A gear motor drives each rubber track of a mower through this toothed wheel.

- Track: 60 mm pitch. Its windows are 24 mm long and 14 mm wide. The steel cores rest on the wheel 17 mm inside the belt's cord line.
- Speed: the shaft turns at 111 rpm, and the track should move at about 4 km/h.
- Torque: 58 N m steady, 116 N m peak, in both directions.
- Hub: a flange 92 mm across with a 44 mm spigot and four M8 threads on a 72 mm circle. The wheel is screwed to it and must be replaceable.
- Mud, stones and grit pack into the track.
- 800 a year.

At 111 rpm, 4 km/h means 600 mm of track a turn, which is ten pitches. That puts the cord line at a radius of 95.5 mm and the cores at 78.5 mm, just above the 78 mm root.

The ten teeth reach a radius of 100 mm. They taper from 22 mm at the root to 12 mm at the tip, so they enter the 24 mm windows freely. If one tooth takes the whole peak, 116 / 0.0955 = 1,215 N, its root sees about 26 MPa.

A flat 10 mm plate of S355, laser-cut, leaves 2 mm on each side in the window and needs no tooth machining. A 44.3 mm bore centres it on the spigot, and four 9 mm holes take the screws.

Five windows with 20 mm spokes open the web between flange and rim, which saves mass and lets mud through.

The model, in build123d:

```python
"""Sprocket."""

import math
from functools import cache
from build123d import *

CLEAR = {3: 3.4, 4: 4.5, 5: 5.5, 6: 6.6, 8: 9, 10: 11, 12: 13.5}  # ISO 273 medium
TEETH = 10
TIP_R = 100
ROOT_R = 78
SPROCKET_T = 10
HUB_D = 44
HUB_FLANGE_D = 92
HUB_BOLT_R = 36


def polar(start, length, angle):
    """The point at that length and angle from start."""
    return (start[0] + length * math.cos(math.radians(angle)), start[1] + length * math.sin(math.radians(angle)))


def corner_edges(points, closed=True):
    """Lines and arcs through points (x, y), or (x, y, radius) at a rounded corner."""
    spots, runs = [Vector(*p[:2]) for p in points], []
    for k, p in enumerate(points):
        here = spots[k]
        if len(p) < 3 or not p[2]:
            runs.append((here, None, here))
            continue
        u, v = (spots[k - 1] - here).normalized(), (spots[(k + 1) % len(spots)] - here).normalized()
        half = math.radians(u.get_angle(v)) / 2
        back = p[2] / math.tan(half)
        runs.append((here + u * back, here + (u + v).normalized() * (p[2] / math.sin(half) - p[2]), here + v * back))
    edges = []
    for k, (start, middle, end) in enumerate(runs):
        if middle is not None:
            edges.append(Edge.make_three_point_arc(start, middle, end))
        onward = runs[(k + 1) % len(runs)][0]
        if (closed or k < len(runs) - 1) and (onward - end).length > 1e-6:
            edges.append(Edge.make_line(end, onward))
    return edges


def upward(edges):
    face = Face(Wire(edges))
    return face if face.normal_at().Z > 0 else -face


def outline(*points):
    """A flat outline with sharp or rounded corners."""
    return upward(corner_edges(points))


HUB_HOLES = [polar((0, 0), HUB_BOLT_R, a) for a in (0, 90, 180, 270)]


@cache
def make_sprocket():
    with BuildPart() as sprocket:
        with BuildSketch():
            Circle(ROOT_R)
            with PolarLocations(0, TEETH):
                add(outline((ROOT_R - 4, -12), (TIP_R, -6, 3), (TIP_R, 6, 3), (ROOT_R - 4, 12)))
            with BuildSketch(mode=Mode.SUBTRACT) as windows:
                Circle(ROOT_R - 12)
                Circle(HUB_FLANGE_D / 2, mode=Mode.SUBTRACT)
                with PolarLocations(ROOT_R / 2, TEETH // 2):
                    Rectangle(ROOT_R, 20, mode=Mode.SUBTRACT)
                fillet(windows.vertices(), 5)
            Circle(HUB_D / 2 + 0.15, mode=Mode.SUBTRACT)
            with Locations(*HUB_HOLES):
                Circle(CLEAR[8] / 2, mode=Mode.SUBTRACT)
        extrude(amount=SPROCKET_T / 2, both=True)
    return sprocket.part


result = make_sprocket()
```
